- Joins a wire feed motor to its gearcase. The whole welding head also hangs by this piece, in a split ring that lets it swing 15° about the motor's axis before it is clamped.
- Datum: the motor's front face. The motor has a spigot 50 mm across and 3 mm high, and four M5 threads on a 66 mm circle, at 45°.
- Gearcase face: 25.6 mm away, with a recess 100 mm across and 2 mm deep, and four 5.5 mm holes on a 78 x 40 mm rectangle.
- Split ring: 100 mm bore, 25.4 mm wide, standing between motor and gearcase.
- The motor's pinion, 19 mm across, must pass through on assembly.
- Load: head and cable, 200 N.
- Two per machine, 240 a year.

The ring needs a round journal and the motor needs centring on the gearcase. One turned aluminium disc does both. Its outside is 99.9 mm over the full 27.6 mm length: 2 mm sits in the gearcase's recess and the remaining 25.6 mm is the journal, 0.2 mm wider than the ring, so the ring can turn before it is clamped.

The motor end has a 50.05 mm recess, 3.5 mm deep, for the 3 mm spigot. From there a 22 mm bore lets the 19 mm pinion through.

The two sets of screws come from the same side. The motor's M5 screws go in first, with their heads sunk in 10 mm counterbores that leave 12 mm of metal under them. The gearcase then covers them, and its own screws go into four M5 threads, 13 mm deep. Those threads lie 43.8 mm from the centre, which leaves 3.6 mm of wall to the journal, so they don't break into the surface the ring grips.

CAD program (OpenSCAD, mm):

```openscad
// Motor adapter.

$fn = 96;

PITCH = 0.8;  // M5, ISO 261
CORE = 4.2;
CLEAR = 5.5;  // M5, ISO 273
EDGE = 0.5;

RING_SEAT = 100;
ADAPTER_SCREWS = [78, 40];
MOTOR_SCREWS = 33;
ADAPTER_L = 25.6;

top = ADAPTER_L + 2;
outer_r = (RING_SEAT - 0.1) / 2;
recess_r = 50.05 / 2;
recess_h = 3.5;
bore_r = 22 / 2;
eps = 0.01;


// A blind thread down from z = 0, drilled three pitches deeper.
module tapped(d, depth) {
    r = d / 2;
    core = CORE / 2;
    floor_z = depth + 3 * PITCH;
    rotate_extrude()
        polygon([
            [0, eps], [0, -floor_z - 0.6 * core],
            [core, -floor_z], [core, -depth],
            [r, -depth], [r, eps]
        ]);
}


// A round piece about z, its outer corners chamfered.
module turned() {
    rotate_extrude($fn = 288)
        polygon([
            [recess_r + EDGE, 0], [outer_r - EDGE, 0],
            [outer_r, EDGE], [outer_r, top - EDGE],
            [outer_r - EDGE, top], [bore_r + EDGE, top],
            [bore_r, top - EDGE], [bore_r, recess_h + EDGE],
            [bore_r + EDGE, recess_h], [recess_r, recess_h],
            [recess_r, EDGE]
        ]);
}


difference() {
    turned();

    for (angle = [45 : 90 : 315])
        rotate([0, 0, angle])
            translate([MOTOR_SCREWS, 0, 0]) {
                translate([0, 0, -eps])
                    cylinder(d = CLEAR, h = top + 2 * eps);
                translate([0, 0, 12])
                    cylinder(d = 10, h = top - 12 + eps);
            }

    // The 78 mm side of the gearcase's hole pattern lies along y.
    for (x = [-1, 1] * ADAPTER_SCREWS[1] / 2, y = [-1, 1] * ADAPTER_SCREWS[0] / 2)
        translate([x, y, top])
            tapped(5, top - (ADAPTER_L - 11));
}
```
